Between the two bays of a sideboard stands an upright that carries the middle of the top, two shelves and two doors. Datum: front edge for y, mid-height for z, in mm.

- Boards above and below, 604 apart, with 8 mm dowels entering 20 at y = 46, 136, 250 and 340.
- At y = 78, 193 and 308: cam bolts reaching 34 down to 15 × 14 housings, and 4 mm screws rising 23.5 from below.
- A shelf on each side at z = 0, both on dowel positions y = 85, 208 and 331.
- Hinge plates on both faces at z = ±204, opposite each other. Their 4 mm screws enter 9.5 at y = 59 and 79, 16 above and below each centre.
- Back panel across the rear at y = 370, held by 4 mm screws entering 24 at z = ±60 and ±200.
- Load: 900 N downwards.
- Quantity: 300 a year.

Two hinges sit back to back at each height, so the thickness has to hold screws from both sides. Each enters 9.5 mm, 19 mm together, and a 20 mm panel keeps their tips 1 mm apart. In an 18 mm panel they would collide.

The 2.8 mm hinge holes therefore go right through, and one drilling serves both faces. The three 8 mm shelf holes are through holes too: a long dowel in each can hold the shelves on both sides.

The cams need only one face. Their pockets are 14.5 mm deep and leave 5.5 mm.

The panel is edge-glued acacia with upright grain, 370 × 604 mm, so its rear edge meets the back. Four pilots there, 26 mm deep, take the back's screws. The 900 N spread over 370 × 20 mm is about 0.1 MPa, so strength doesn't decide anything. The front edges are rounded to 4 mm.

CAD program (CadQuery, mm):

```python
"""Divider."""

import cadquery as cq

PANEL = 20
DOOR_H = 598
DOOR_T = 22
GAP = 3
OPEN_H = DOOR_H + 2 * GAP
NOSE_R = 4
BACK_Y = 370
BACK_SCREW_Z = (-200, -60, 60, 200)
DOWEL = 8
EDGE_HOLE = 21
DOWEL_Y, SHELF_DOWEL_Y = (46, 136, 250, 340), (85, 208, 331)
FIX_Y = (78, 193, 308)  # cam connectors above
CAM_D, CAM_DEEP, CAM_DROP = 15, 14, 34  # 15 mm cam connector, drilling distance 34
SEAT = 0.5  # room under the cams
PILOT = 2.8
EDGE_DEEP = 26
HINGE_Y = 204
PLATE_Y = DOOR_T + 37
PLATE_PITCH = 32
PLATE_ROW = 20

PLATE_SCREWS = [(y, s * PLATE_PITCH / 2) for y in (PLATE_Y, PLATE_Y + PLATE_ROW) for s in (-1, 1)]
PLATE_HOLES = [(y, s * HINGE_Y + z) for s in (-1, 1) for y, z in PLATE_SCREWS]

# Workplanes on the panel's sides, each looking out of the wood
face = cq.Workplane("YZ", origin=(PANEL / 2, 0, 0))
top = cq.Workplane("XY", origin=(0, 0, OPEN_H / 2))
bottom = cq.Workplane("YX", origin=(0, 0, -OPEN_H / 2))
back = cq.Workplane("ZX", origin=(0, BACK_Y, 0))

panel = (
    cq.Workplane("XY")
    .box(PANEL, BACK_Y, OPEN_H, centered=(True, False, True))
    .edges("|Z")
    .edges("<Y")
    .fillet(NOSE_R)
)

panel = (
    panel.copyWorkplane(face)
    .pushPoints([(y, 0) for y in SHELF_DOWEL_Y])
    .hole(DOWEL)
    .copyWorkplane(face)
    .pushPoints(PLATE_HOLES)
    .hole(PILOT)
    .copyWorkplane(face)
    .pushPoints([(y, OPEN_H / 2 - CAM_DROP) for y in FIX_Y])
    .hole(CAM_D, CAM_DEEP + SEAT)
)

panel = (
    panel.copyWorkplane(top)
    .pushPoints([(0, y) for y in DOWEL_Y])
    .hole(DOWEL, EDGE_HOLE)
    .copyWorkplane(top)
    .pushPoints([(0, y) for y in FIX_Y])
    .hole(DOWEL, CAM_DROP)
    .copyWorkplane(bottom)
    .pushPoints([(y, 0) for y in DOWEL_Y])
    .hole(DOWEL, EDGE_HOLE)
    .copyWorkplane(bottom)
    .pushPoints([(y, 0) for y in FIX_Y])
    .hole(PILOT, EDGE_DEEP)
    .copyWorkplane(back)
    .pushPoints([(z, 0) for z in BACK_SCREW_Z])
    .hole(PILOT, EDGE_DEEP)
)

result = panel
```
